Job: push a robot's mop out to the wall and draw it back, 66 mm each way, several times per cleaning run.

The pinion sits on a gear motor's 3 mm shaft, 2.5 mm over its flat. Taking the shaft's axis as datum, the rack's pitch line is 6 mm below it. The rack is of module 1 with 20 degree flanks, 4.5 mm wide, in glass-filled nylon. Its teeth stand 0.68 mm above the pitch line and their roots lie 1.35 mm below it.

The motor turns at 60 rpm unloaded, and we want about 35 mm/s. The peak force at the rack is 11 N, when the mop meets a wall. No grease, because water and lint are near. The pinion must stay on the shaft without a screw. 300,000 a year.

A pitch radius of 6 mm at module 1 gives 12 teeth. One turn moves 37.7 mm, so 60 rpm unloaded comes down to about the 35 mm/s wanted.

So few teeth usually clash with a rack. The limit here is 6 x sin² 20° = 0.70 mm of rack tooth above the pitch line, and this rack has 0.68, so I need no profile shift. The tip radius of 6.95 mm leaves 0.4 mm at the rack's root.

I mould it in acetal, which runs dry on nylon. The face is 4 mm wide, inside the rack's 4.5. At 11 N the tooth root sees about 11 / (4 x 1 x 0.245) = 11 MPa, which is little for acetal.

The D-shaped bore is 2.96 mm, and 2.46 over the flat, so it presses on the shaft and the flat takes the torque.

CAD program (build123d, mm):

```python
"""Slide pinion."""

from math import acos, cos, degrees, pi, radians, sin, tan
from build123d import *

DRAFT = 0.6
PINION_TEETH = 12
RACK_MODULE = 1


def polar(r, angle, centre=(0, 0)):
    return centre[0] + r * cos(radians(angle)), centre[1] + r * sin(radians(angle))


def discs(d, *centres):
    with BuildSketch() as sketch:
        with Locations(*map(tuple, centres or [(0, 0)])):
            Circle(d / 2)
    return sketch.sketch


def rect(x0, x1, y0, y1, r=0, grow=0):
    """A rectangle between its edges, with corners of radius r, grown all round."""
    w, h = abs(x1 - x0) + 2 * grow, abs(y1 - y0) + 2 * grow
    with BuildSketch() as sketch:
        with Locations(((x0 + x1) / 2, (y0 + y1) / 2)):
            RectangleRounded(w, h, r) if r else Rectangle(w, h)
    return sketch.sketch


def d_bore(d, over_flat):
    return discs(d) & rect(-d, d, -d, over_flat - d / 2)


def gear(module, teeth, shift=0, driven=False):
    """Involute teeth of 20 degrees. A driving gear has a tooth toward +x, a driven one a gap toward -x."""
    pitch, pressure = module * teeth / 2, radians(20)
    base, tip, root = pitch * cos(pressure), pitch + module * (0.95 + shift), pitch - module * (1.25 - shift)
    involute = lambda r: tan(a := acos(min(base / r, 1))) - a
    half = lambda r: degrees(module * (pi / 2 + 2 * shift * tan(pressure) - 0.07) / (2 * pitch) + involute(pitch) - involute(r))
    start, step = max(base, root), 360 / teeth
    radii = (start, (start + tip) / 2, tip)
    edges = []
    for k in range(teeth):
        a = k * step + driven * (180 + step / 2)
        foot, heel = polar(root, a - half(start)), polar(root, a + half(start))
        rise, fall = [polar(r, a - half(r)) for r in radii], [polar(r, a + half(r)) for r in radii[::-1]]
        edges += [Edge.make_three_point_arc(*rise), Edge.make_line(rise[-1], fall[0]), Edge.make_three_point_arc(*fall), Edge.make_line(heel, polar(root, a + step - half(start)))]
        if start > root:
            edges += [Edge.make_line(foot, rise[0]), Edge.make_line(fall[-1], heel)]
    return Sketch([Face(Wire(edges))])


def prism(sketch, start, end, draft=DRAFT, axis="Z"):
    """A sketch drawn from start to end along an axis, narrowing on the way. Across Y its coordinates are x, z; across X they are y, z."""
    plane, sign = {"Z": (Plane.XY, 1), "Y": (Plane.XZ, -1), "X": (Plane.YZ, 1)}[axis]
    plane = plane.offset(sign * start)
    way, solids = plane.z_dir * (sign * (end - start)), []
    for face in sketch.faces():
        solid = Solid.extrude(plane * face, way)
        if draft:
            sides = [f for f in solid.faces() if abs(f.normal_at().dot(plane.z_dir)) < 0.5]
            solid = solid.draft(sides, Plane(plane.origin, z_dir=way), draft)
        solids.append(solid)
    return solids


def pad(sketch, start, end, draft=DRAFT, axis="Z"):
    add(prism(sketch, start, end, draft, axis))


def pocket(sketch, start, end, draft=DRAFT, axis="Z"):
    remove(prism(sketch, start, end, draft, axis))


def remove(solids):
    add(solids, mode=Mode.SUBTRACT)


with BuildPart() as pinion:
    pad(Rot(Z=-90) * gear(RACK_MODULE, PINION_TEETH), -2, 2, 0)
    pocket(d_bore(2.96, 2.46), -3, 3, 0)

result = pinion.part
```
